- Pushes a breaker pole's live contact carrier from the earthed drive, and insulates the two: 1,000 V, 8 mm clearance, 14 mm creepage.
- Datum: the axis of the carrier's pin, for an 8 mm hole. Two live steel lugs flank the link, inner faces 26 mm apart, reaching at most 12 mm from the pin along the link.
- The drive's end piece screws into a brass M6 insert, 10 mm in diameter and 22 mm long, on the link's centre line. The drive's own pin is 56 mm from the datum.
- The drive may stand 3 mm off the middle, either way.
- Thrust: 650 N at most.
- Uncoupled, the link must rest leaning towards the carrier's pivot, at 49.5 degrees to the flat top of a crossbar. That face is 10.5 mm from the pin's axis and runs from 3 mm behind it to 14 mm ahead.
- Indoors, open to dust. 1,500 a year.

Since the link is itself the insulation between contacts and drive, it is compression-moulded in BMC, a glass-filled polyester, round its brass insert. The pin hole is drilled and reamed afterwards.

It reaches 36 mm from the pin's axis. The insert ends 14 mm from the pin's axis, which leaves 10 mm of solid moulding above the hole. From the lugs to the collar at the top there are at least 18 mm of surface, more than the 14 mm of creepage asked.

At the pin the link is 18 mm wide, so it can float 4 mm each way between the lugs and meet a drive that is 3 mm off. The thrust bears on 8 x 18 mm: 650 / 144 = 4.5 MPa.

A 7 mm wide toe reaches 16 mm from the centre line on the side it leans to. Its foot is cut flat at the resting angle, so it sits on the crossbar with a face about 6 mm long instead of an edge. The end round the pin is rounded to turn clear of the crossbar. The sides taper 1 degree to leave the mould.

CAD program (CadQuery, mm):

```python
"""Link."""

from math import radians, tan
import cadquery as cq

DRAFT = 1
PIN_HOLE = 8
INSERT_D = 10
INSERT_L = 22
INSERT_WAIST = 8.5
INSERT_WAIST_W = 3
STROKE = 20
CROSSBAR_BACK = (136.5, -2)
CROSSBAR_T = 8
LINK_PIN_AT = (133.5, 12.5)
LINK_W, LINK_H, LINK_L, COLLAR_W, COLLAR_H, COLLAR_L = 18, 19, 36, 21, 24, 6
LINK_LEAN, TOE_W, TOE_REACH = 150.5, 7, 16  # uncoupled, its toe rests on the crossbar


def less(a, b):
    return (a[0] - b[0], a[1] - b[1])


CROSSBAR_EDGE = less((CROSSBAR_BACK[0], CROSSBAR_BACK[1] + CROSSBAR_T / 2), LINK_PIN_AT)


def ring(outside, bore, length):
    return cq.Workplane("XY").circle(outside / 2).circle(bore / 2).extrude(length)


def insert_body():
    waist = ring(INSERT_D + 1, INSERT_WAIST, INSERT_WAIST_W)
    return (
        cq.Workplane("XY")
        .circle(INSERT_D / 2)
        .extrude(-INSERT_L)
        .cut(waist.translate((0, 0, -(INSERT_L + INSERT_WAIST_W) / 2)))
    )


bored = True

neck = LINK_L - COLLAR_L
flare = 2 * neck * tan(radians(DRAFT))
crossbar = (
    cq.Workplane("XY")
    .transformed(rotate=(90 + STROKE - LINK_LEAN, 0, 0))
    .workplane(offset=CROSSBAR_EDGE[1])
    .rect(4 * LINK_L, 4 * LINK_L)
    .extrude(-LINK_L)
)
toe = (
    cq.Workplane("XY", origin=(0, -TOE_REACH / 2, neck))
    .rect(TOE_W, TOE_REACH)
    .extrude(-neck - LINK_H / 4, taper=DRAFT)
)
collar = (
    cq.Workplane("XY", origin=(0, 0, neck))
    .placeSketch(cq.Sketch().rect(COLLAR_W, COLLAR_H).vertices().fillet(2.5))
    .extrude(COLLAR_L, taper=DRAFT)
)

part = (
    cq.Workplane("XY", origin=(0, 0, neck))
    .rect(LINK_W + flare, LINK_H + flare)
    .extrude(-neck - LINK_H / 2, taper=DRAFT)
    .faces("<Z")
    .edges("|X")
    .fillet(LINK_H / 2 - 0.5)
    .edges()
    .filter(lambda edge: abs(edge.Center().x) > 1 and edge.Center().z < neck - 1)
    .fillet(1.5)
    .union(toe)
    .cut(crossbar)
    .union(collar)
    .faces(">Z")
    .edges()
    .fillet(1)
    .cut(insert_body().translate((0, 0, LINK_L)))
)
if bored:
    part = part.cut(cq.Workplane("YZ").circle(PIN_HOLE / 2).extrude(LINK_W, both=True))

result = part
```
